- The rear half of a robot's head shell. It comes off for service.
- Datum: the nod's axis; y runs backward, z up.
- The front half ends at y = -15. There it is 273 wide and reaches from z = -48 to 190.6. An inner lip stands 3 past that edge, 1.5 inside the outline.
- Four posts with M3 threads end at y = -18, at x = ±78, z = 34 and 118.
- The neck, 48 wide and round about the axis at radius 50 behind, comes in from below. The head tips 25 degrees back and 15 forward. Gaps beside the neck must stay under 5.
- The body's collar lies 71 below the axis. Keep at least 12 from it.
- Inside, electronics give off about 11 W. Openings must keep fingers out.
- White; 3,000 a year.

This is a large, curved, visible shell, so it is moulded in white ABS with a 2.8 wall. It narrows from 273 at the seam to 176 at the back, 85 behind it, and so draws straight off the mould.

The edge has a rebate that slips over the front's lip with about 0.2 of play. It lines up the halves and closes the line of sight through the seam.

Screws go in from behind, down four tapered wells to the posts. The shell is clamped at the posts, not at its thin skin, and the heads lie out of sight.

The slot for the neck is 57 wide at the seam, which leaves 4.5 to each side, and narrows backward by 3 degrees a side, where the mould's halves shut. The underside rises toward the back, so it stays clear of the collar when the head tips back. Eighteen slots, 3 x 36, let the warm air out.

CAD program (CadQuery, mm):

```python
"""Head back."""

import math
import cadquery as cq

WALL = 3  # depth of the cut for a screw's hole, right through a well's floor
THIN_WALL = 2.5
DRAFT = 1
SHUT_DRAFT = 3  # of windows, in which the mould's halves shut on each other
SEAM = 0.3
LAP = 3  # overlap of the lips at a seam
M3_CLEAR = 3.4
M3_WELL = 8
WELL_WALL = 2
SHEET = 1.5
VENT = (3, 36)
VENT_PITCH = 9
BEZEL_BACK = -72
HEAD_SEAM = -15
HEAD_BACK_ROWS = [(HEAD_SEAM, 136.5, 8, 190.6, 36, -48, 17, 12, 35), (10, 134, 8, 186, 34, -45, 17, 22, 40), (34, 125, 8, 176, 31, -35, 17, 32, 44), (55, 109, 7, 162, 27, -19, 16, 38, 44), (70, 88, 6, 144, 21, 2, 12, 36, 38)]
HEAD_WALL = 2.8
SCREEN_Z = 71
CARRIER_Y = BEZEL_BACK + THIN_WALL
HEAD_POSTS, HEAD_POST = [(x, z) for x in (-78, 78) for z in (34, 118)], 50
NECK_GAP = 57
NECK_BACK = 48


def slope(angle):
    return math.tan(math.radians(angle))


def across(y, z=0, x=0):
    """The workplane at y that is drawn in x and z; its normal points to the front."""
    return cq.Workplane("XZ", origin=(x, y, z))


def at_wells(y):
    """The screws' places at y, on a workplane that looks to the back."""
    return cq.Workplane("ZX", origin=(0, y, 0)).pushPoints([(z, x) for x, z in HEAD_POSTS])


def pegs(y, d, length):
    """Round bosses at the screws, d across at y, that widen to the back."""
    cone = cq.Solid.makeCone(d / 2, d / 2 + length * slope(DRAFT), length)
    return at_wells(y).eachpoint(lambda loc: cone.moved(loc), True)


def well_walls(length):
    """The outsides of the screw wells, from their floors to the back."""
    return pegs(HEAD_WELL_Y, M3_WELL + 2 * WELL_WALL, length)


def head_outline(y, half, bulge, top, brow, bottom, chin, upper, lower):
    x, high, low = half - bulge, top - brow, bottom + chin
    outline = (
        across(y)
        .moveTo(x, low)
        .threePointArc((half, (low + high) / 2), (x, high))
        .threePointArc((0, top), (-x, high))
        .threePointArc((-half, (low + high) / 2), (-x, low))
        .threePointArc((0, bottom), (x, low))
        .close()
    )
    face = cq.Face.makeFromWires(outline.val())
    for z, radius in ((high, upper), (low, lower)):
        corners = [v for v in face.Vertices() if abs(v.Z - z) + abs(abs(v.X) - x) < 0.01]
        face = face.fillet2D(radius, corners)
    return face.outerWire()


def inset(row, d, y=None):
    _, half, bulge, top, brow, bottom, chin, upper, lower = row
    return row[0] if y is None else y, half - d, bulge, top - d, brow - 0.2 * d, bottom + d, chin - 0.1 * d, max(upper - d, 1.2), lower - d


def head_body(rows, wall=0.0, ruled=False):
    """A solid through the rows, or the room that lies wall inside its sides."""
    leans = [(b[1] - a[1]) / (b[0] - a[0]) for a, b in zip([rows[0], *rows], [*rows[1:], rows[-1]])]
    wires = [head_outline(*inset(row, wall * math.hypot(1, lean))) for row, lean in zip(rows, leans)]
    return cq.Workplane(obj=cq.Solid.makeLoft(wires, ruled))


def head_lip(d):
    """The head's outline at its seam, d smaller, drawn out on both sides of the seam."""
    return head_body([inset(HEAD_BACK_ROWS[0], d + grow, HEAD_SEAM + y) for y, grow in ((-1, 0), (LAP + SEAM, 0.02))], ruled=True)


def neck_opening(y0, y1):
    """The slot under the head, through which the neck comes in from the front."""
    width = NECK_GAP - 2 * abs(y0 - HEAD_SEAM) * slope(SHUT_DRAFT)
    rounded = cq.Sketch().rect(width, 110).vertices().fillet(2)
    return across(y0, -60).placeSketch(rounded).extrude(y0 - y1, taper=-SHUT_DRAFT)


HEAD_WELL_Y = CARRIER_Y + SHEET + HEAD_POST


def head_back_room(wall):
    first, *middle, last = HEAD_BACK_ROWS
    return head_body([inset(first, 0, HEAD_SEAM - 1), *middle, inset(last, -1.4 * wall, last[0] - wall)], wall)


back = HEAD_BACK_ROWS[-1][0]
room = head_back_room(HEAD_WALL).cut(well_walls(100))
vents = (
    across(back, SCREEN_Z + 10)
    .rarray(VENT_PITCH, VENT[1] + 6, 9, 2)
    .slot2D(*VENT[::-1], 90)
    .extrude(HEAD_WALL)
)
shell = (
    head_body(HEAD_BACK_ROWS)
    .cut(across(HEAD_SEAM + SEAM).rect(1000, 1400).extrude(5 + SEAM))
    .cut(head_lip(HEAD_WALL / 2 - 0.1))
    .union(well_walls(10))
    .cut(room)
    .cut(neck_opening(NECK_BACK, -30))
    .cut(pegs(HEAD_WELL_Y + THIN_WALL, M3_WELL, 100))
    .cut(at_wells(HEAD_WELL_Y).circle(M3_CLEAR / 2).extrude(WALL))
    .cut(vents)
)

result = shell
```
